An obstacle-sensing head plugs onto a quadcopter's roof; this is its lower half. The owner fits and removes it by hand. Datum: aircraft centreline; y rearward, z from the floor.

- Roof: seat at z 52.8, the floor of a pocket 2 to 3 mm deep, with a collar centred at y −23.4 and open down to z 45.8. Its bore is 9.9 × 17 mm, round in front, square behind. The pocket, about the same centre, is 21.3 × 21.9 mm at its floor, with 4.5 mm corners and sides that lean out 5°.
- Four pins in a row along y at 2.54 mm pitch, centred in the collar, end at z 45.8; a block round them, 2.5 × 10.2 mm, fills z 52.3 to 54.8. Their socket, 2.5 × 10.6 mm, stands on a board at z 42.8, and its top is at z 51.3. The head must be guided before they meet, and take a sideways push.
- Circuit board: underside at z 64.2, 21 mm wide, y −40 to −6.
- Upper half: meets at z 68; 1.4 mm screws from below at (±8, −37.5) and (±6.5, −8.4), through the board.
- 5 mm emitters at z 68 look out to both sides at y −24, and to the rear.
- A 1.2 mm pane closes the front, its face at y −42.3.
- 100,000 a year; no slides in the mould.

Guiding and holding are kept apart. A rigid spigot with 1 mm walls and 0.08 mm of play fills the collar's keyed outline, so the head enters one way only and a sideways push does not reach the pins. It ends at z 44.4, which puts it 2.9 mm into the collar when the pins reach their socket.

Two hooks, 4 mm wide, stand in gaps in the spigot and catch 0.4 mm under the collar. Both sides of each barb slope, so the head pushes on and pulls off. Over 7.35 mm of free length, from the floor's underside to the barb, and 1.1 mm of thickness, the strain is 1.5 × 1.1 × 0.4 / 7.35² = 1.2%, about half of ABS's strain at yield, which it takes repeatedly.

The barbs would normally need slides. A window above each hook lets the mould's core reach through and form it, so the injection mould opens straight.

The shell is 1.05 mm thick. Its rim halves the emitters' 5.5 mm holes. Four screw wells rise to the board's underside and carry it, and short ribs stop the pane.

The model, in build123d:

```python
"""Head bottom."""

import math
from functools import cache
from build123d import *

WALL, SMALL_WALL, HEAD_WALL = 0.9, 1.0, 1.05  # of the airframe, of legs and camera, and of the head
DRAFT = 1.0
CORE_DRAFT = 0.6  # on ribs, bosses and bores
SHUT_OFF = 3.5  # lean of edges along which a mould's halves shut on each other
COVE = 0.45  # radius of inside corners
SMALL = dict(d=1.4, pilot=1.1, clear=1.6, well=3.1, boss=3.2)
HEAD_Z, HEAD_EDGE, HEAD = 68, 0.5, [(-42.6, 16.3, 7.8), (-20.5, 16.75, 8), (-4, 15, 5.8)]
NECK_Y, NECK, NECK_Z, NECK_DRAFT = -23.4, (22.4, 23, 5), 52.8, 5
COLLAR = (9.9, 17)
COLLAR_Z = 45.8
HOOK_W = 4
HOOK_BARB = 0.55
SPIGOT_Z, SPIGOT_PLAY = 44.4, 0.08  # the spigot is 2.9 into the collar before the pins reach their socket
EMITTER_HOLE, EMITTER_Y = 5.5, -24
HEAD_BOARD_Z = 64.2
HEAD_SCREWS = [(8, -37.5), (-8, -37.5), (6.5, -8.4), (-6.5, -8.4)]


def slope(angle):
    return math.tan(math.radians(angle))


def oblong(x0, x1, y0, y1, r=0):
    return [(x0, y0, r), (x1, y0, r), (x1, y1, r), (x0, y1, r)]


def outline(corners, z=0, inset=0):
    """A closed wire at height z through corners (x, y, radius), moved inward by inset."""
    if sum(a[0] * b[1] - a[1] * b[0] for a, b in zip(corners, corners[1:] + corners[:1])) < 0:
        corners = corners[::-1]
    points, bends, edges = [Vector(x, y, z) for x, y, _ in corners], [], []
    ways = [(b - a).normalized() for a, b in zip(points, points[1:] + points[:1])]
    for k, (point, (_, _, r)) in enumerate(zip(points, corners)):
        a, b = ways[k - 1], ways[k]
        half = math.atan2(a.cross(b).Z, a.dot(b)) / 2
        inward, side = Vector(-a.Y - b.Y, a.X + b.X).normalized(), math.copysign(1, half)
        point, r = point + inward * inset / math.cos(half), r and max(r - side * inset, 0.3)
        run = r * abs(math.tan(half))
        bends.append((point - a * run, point + inward * side * r * (1 / math.cos(half) - 1), point + b * run))
    for bend, following in zip(bends, bends[1:] + bends[:1]):
        if (bend[2] - bend[0]).length > 1e-6:
            edges.append(Edge.make_three_point_arc(*bend))
        if (following[0] - bend[2]).length > 1e-6:
            edges.append(Edge.make_line(bend[2], following[0]))
    return Wire(edges)


def tapered(corners, root, tip, draft=DRAFT, inset=0):
    """A solid with that outline at height root, narrowing by the draft toward height tip."""
    face, way = Face(outline(corners, 0, inset)), Vector(0, 0, abs(tip - root))
    solid = Solid.extrude_taper(face, way, draft) if draft else Solid.extrude(face, way)
    return Pos(0, 0, root) * (solid if tip > root else solid.mirror(Plane.XY))


def slab(x0, x1, y0, y1, z0, z1):
    return Solid.make_box(abs(x1 - x0), abs(y1 - y0), abs(z1 - z0), Plane((min(x0, x1), min(y0, y1), min(z0, z1))))


def peg(x, y, d, root, tip, draft=CORE_DRAFT):
    """A round boss or core pin of diameter d at its tip, growing by the draft toward its root."""
    plane, length = Plane((x, y, root), z_dir=(0, 0, tip - root)), abs(tip - root)
    return Solid.make_cone(d / 2 + length * slope(draft), d / 2, length, plane) if draft else Solid.make_cylinder(d / 2, length, plane)


def rod(d, a, b):
    return Solid.make_cylinder(d / 2, (Vector(b) - Vector(a)).length, Plane(a, z_dir=Vector(b) - Vector(a)))


def rib(x0, x1, y0, y1, root, tip):
    """A rib that has this plan at its tip."""
    return tapered(oblong(x0, x1, y0, y1), root, tip, CORE_DRAFT, -abs(tip - root) * slope(CORE_DRAFT))


def well(screw, x, y, mouth, seat, inset=0):
    """The pocket for a screw's head; with inset, the same pocket with that much wall round it."""
    return peg(x, y, screw["well"] + 2 * inset, mouth, seat + math.copysign(inset, seat - mouth))


def hole(screw, x, y, z):
    return peg(x, y, screw["clear"], z - 2 * WALL, z + 2 * WALL, 0)


def edges_at(solid, z):
    return [e for e in solid.edges() if abs(e.bounding_box().min.Z - z) < 1e-3 and abs(e.bounding_box().max.Z - z) < 1e-3]


def corners_of(solid, way, *features):
    """The sharp outside (+1) or inside (-1) corners of a solid: all of them, or those round these features of it."""
    sides, boxes = {}, [feature.bounding_box() for feature in features]
    for face in solid.faces():
        for edge in face.edges():
            sides.setdefault(edge, []).append(face)
    near = lambda point: not boxes or any(all(low - 0.01 < at < high + 0.01 for low, at, high in zip(box.min, point, box.max)) for box in boxes)
    turn = lambda edge, a, b: a.normal_at(edge @ 0.5).cross(b.normal_at(edge @ 0.5)).dot(edge % 0.5)
    return [edge for edge, faces in sides.items() if len(faces) == 2 and near(edge @ 0.5) and way * turn(edge, *faces) > 0.3]


def coved(solid, *features):
    """The solid with its inside corners rounded, or with these features joined to it and rounded into it."""
    solid = solid.fuse(*features) if features else solid
    return solid.fillet(COVE, corners_of(solid, -1, *features))


def footed(feature, z):
    """A rib or boss whose root is rounded into the flat wall at height z."""
    box = feature.bounding_box()
    wall = slab(box.min.X - 1, box.max.X + 1, box.min.Y - 1, box.max.Y + 1, z, z + math.copysign(WALL, z - box.center().Z))
    return coved(wall + feature) - wall


def neck_plan(z):
    w, l, r = NECK
    shrink = (HEAD_Z - HEAD[1][2] - z) * slope(NECK_DRAFT)
    return oblong(-w / 2 + shrink, w / 2 - shrink, NECK_Y - l / 2 + shrink, NECK_Y + l / 2 - shrink, r - shrink)


COLLAR_PLAN = [(x, y, COLLAR[0] / 2 - 0.5 if y < NECK_Y else 1) for x, y, _ in oblong(-COLLAR[0] / 2, COLLAR[0] / 2, NECK_Y - COLLAR[1] / 2, NECK_Y + COLLAR[1] / 2)]


def collar(top, bottom, inset=0):
    """The collar's bore, or with inset what fits it."""
    return tapered(COLLAR_PLAN, top, bottom, CORE_DRAFT, inset - (top - COLLAR_Z) * slope(CORE_DRAFT))


HEAD_FRONT, HEAD_BACK = HEAD[0][0], HEAD[-1][0]


def head_section(y, inset):
    (y0, w0, h0), (y1, w1, h1) = HEAD[:2] if y < HEAD[1][0] else HEAD[1:]
    w, h = (a + (b - a) * (y - y0) / (y1 - y0) for a, b in ((w0, w1), (h0, h1)))
    return Plane.XZ * outline(oblong(-w, w, HEAD_Z - h, HEAD_Z + h, h), -y, inset)


@cache
def head_form(way, inset):
    """The head's upper (+1) or lower (-1) half, which has the neck; the front is open."""
    tube = Solid.make_loft([head_section(y, inset) for y in (HEAD_FRONT - 3, HEAD[1][0], HEAD_BACK + 1)], ruled=True)
    half = tube & tapered(oblong(-20, 20, HEAD_FRONT - 3 * inset, HEAD_BACK), HEAD_Z - way * inset, HEAD_Z + way * 10, DRAFT, inset)
    if not inset:
        ends = half.faces().sort_by(Axis.Y)
        half = half.fillet(HEAD_EDGE, [e for e in ends[0].edges() + ends[-1].edges() if abs(e.center().Z - HEAD_Z) > 1])
    return half if way > 0 else half + tapered(neck_plan(HEAD_Z - 5), HEAD_Z - 5, NECK_Z + inset, NECK_DRAFT, inset)


def emitter_holes():
    sides = [rod(EMITTER_HOLE, (s * 12, EMITTER_Y, HEAD_Z), (s * 20, EMITTER_Y, HEAD_Z)) for s in (1, -1)]
    return [*sides, rod(EMITTER_HOLE, (0, HEAD_BACK - 3, HEAD_Z), (0, HEAD_BACK + 1, HEAD_Z))]


PANE_Y, PANE_T = HEAD_FRONT + 0.3, 1.2


def pane_stops(way):
    """Two short ribs behind the front pane."""
    return [rib(x - 0.5, x + 0.5, PANE_Y + PANE_T, PANE_Y + PANE_T + 0.9, HEAD_Z + way * (HEAD[0][2] - WALL / 2), HEAD_Z + way * (HEAD[0][2] - 2.6)) for x in (4, -4)]


HOOK_X = COLLAR[0] / 2 - 0.15


def hook_window(side):
    """The opening over each hook, through which the mould forms its barb."""
    plan = oblong(side * (HOOK_X - 0.05), side * (HOOK_X + 1.2), NECK_Y - HOOK_W / 2 - 0.1, NECK_Y + HOOK_W / 2 + 0.1)
    foot, top = COLLAR_Z - 0.3, NECK_Z + HEAD_WALL + 0.5
    return tapered(plan, top, foot, SHUT_OFF, -(top - foot) * slope(SHUT_OFF))


def spigot():
    """Two rigid channels, ahead of the hooks and behind them, that key the head, lead its pins in and take a push from the side."""
    solid, gap = collar(NECK_Z + WALL / 2, SPIGOT_Z, SPIGOT_PLAY), HOOK_W / 2 + 1.2
    return solid.chamfer(0.4, None, edges_at(solid, SPIGOT_Z)).cut(tapered(COLLAR_PLAN, SPIGOT_Z - 1, NECK_Z + 1, CORE_DRAFT, SMALL_WALL + SPIGOT_PLAY),
                                                                   rib(-9, 9, NECK_Y - gap, NECK_Y + gap, SPIGOT_Z - 1, NECK_Z + 1))


# the barb slopes on both sides, so that the head is pushed on and pulled off
root = NECK_Z + HEAD_WALL
hook = [(HOOK_X - 1.2, root), (HOOK_X - 0.95, COLLAR_Z - 1.8), (HOOK_X - 0.05, COLLAR_Z - 1.8), (HOOK_X + HOOK_BARB, COLLAR_Z - 0.6),
        (HOOK_X + HOOK_BARB, COLLAR_Z - 0.35), (HOOK_X + 0.02, COLLAR_Z + 0.1), (HOOK_X - 0.08, root)]
width = rib(-9, 9, NECK_Y - HOOK_W / 2, NECK_Y + HOOK_W / 2, root, COLLAR_Z - 3)
with BuildPart() as bottom:
    add(head_form(-1, 0) - head_form(-1, HEAD_WALL))
    add(emitter_holes(), mode=Mode.SUBTRACT)
    wells = [well(SMALL, x, y, HEAD_Z - 9, HEAD_BOARD_Z - WALL, WALL) & head_form(-1, WALL / 2) for x, y in HEAD_SCREWS]
    add(wells[:2])
    fillet([edge for edge in corners_of(bottom.part, -1) if head_form(-1, WALL / 2).is_inside(edge @ 0.5)], COVE)
    add([*wells[2:], *pane_stops(-1), footed(spigot(), NECK_Z)])
    add([hook_window(1), hook_window(-1)], mode=Mode.SUBTRACT)
    add([Plane.XZ * tapered([(side * x, z, 0) for x, z in hook], -NECK_Y - 3, -NECK_Y + 3, 0) & width for side in (1, -1)])
    add([slab(-1.8, 1.8, NECK_Y - 5.8, NECK_Y + 5.8, NECK_Z - 1, NECK_Z + 2),
         *(cut for x, y in HEAD_SCREWS for cut in (well(SMALL, x, y, HEAD_Z - 9, HEAD_BOARD_Z - WALL), hole(SMALL, x, y, HEAD_BOARD_Z)))], mode=Mode.SUBTRACT)

result = bottom.part
```
